In a benchtop bead mill, this shaft carries the crank that shakes 48 sample tubes through a connecting rod, and at its other end the pulley of a toothed belt. Measured backwards from the rod's middle plane, the crank's hub lies at 8 to 28 mm (bore 15 mm, 5 mm keyway), two 6203 ball bearings (17 x 40 x 12 mm) at 35 to 47 and 76 to 88 mm, and the pulley at 94 to 114.5 mm (bore 11 mm, 4 mm keyway). The bearing block starts at 29 mm and holds the outer rings from outside, the rod's rear face passes at 6.5 mm, and a rear panel stands at 128.5 mm. The rod pulls and pushes with up to 1,400 N at 2,100 rpm, the torque reverses with peaks of 3.5 N m, and 300 shafts a year must each last 800 hours.

The crank overhangs, so bending sizes this shaft. From the rod to the middle of the front bearing is 41 mm: 1,400 N x 41 mm = 57 N m, and on 17 mm that gives 57,400 / 482 = 119 MPa. The step down to 15 mm, 28 mm from the rod, sees about as much. That repeats for 800 hours, hence 42CrMo4 steel.

It is turned, and the seats are ground. The diameters fall towards both ends, so every part slides on from its own side. The 21 mm middle, 29 mm long, stops both inner rings, and as the block holds the outer rings, the shaft can't move endways. The bearing seats are 17.01 mm, because part of the load turns relative to the inner rings and would make loose ones creep.

The crank's seat is 15.04 mm for a press fit, and its shoulder at 28 mm keeps the crank 1 mm off the block. The pulley's seat is 10.98 mm and slides. Milled keyseats carry the reversing torque. The front end stops at 8.5 mm, clear of the rod.

The part in OpenSCAD (millimetres):

```openscad
// Crankshaft.

$fn = 96;

WEB = [8, 28];
MAINS = [35, 76];
PULLEY_AT = 94;
SHAFT_END = 117;
MAIN_W = 12;
SHAFT_STEPS = [
    [15.04, WEB[0] + 0.5, WEB[1]],
    [17.01, WEB[1], MAINS[0] + MAIN_W],
    [21, MAINS[0] + MAIN_W, MAINS[1]],
    [17.01, MAINS[1], PULLEY_AT],
    [10.98, PULLEY_AT, SHAFT_END]
]; // diameter, from, to
KEYS = [[18, 5, 14, 4.5], [105.5, 4, 18, 3]]; // DIN 6885: station, width, length, floor of the seat
CHAMFER = 0.5; // at both ends of the shaft

module shaft() {
    first = SHAFT_STEPS[0];
    last = SHAFT_STEPS[len(SHAFT_STEPS) - 1];
    rotate_extrude()
        polygon([
            [0, first[1]],
            [first[0] / 2 - CHAMFER, first[1]],
            for (s = SHAFT_STEPS) each [
                [s[0] / 2, max(s[1], first[1] + CHAMFER)],
                [s[0] / 2, min(s[2], last[2] - CHAMFER)]
            ],
            [last[0] / 2 - CHAMFER, last[2]],
            [0, last[2]]
        ]);
}

module key_seat(station, width, length, floor_x) {
    translate([floor_x, 0, station])
        rotate([90, 0, 90])
            linear_extrude(5)
                hull()
                    for (side = [-1, 1])
                        translate([0, side * (length - width) / 2])
                            circle(d = width);
}

difference() {
    shaft();
    for (k = KEYS)
        key_seat(k[0], k[1], k[2], k[3]);
}
```
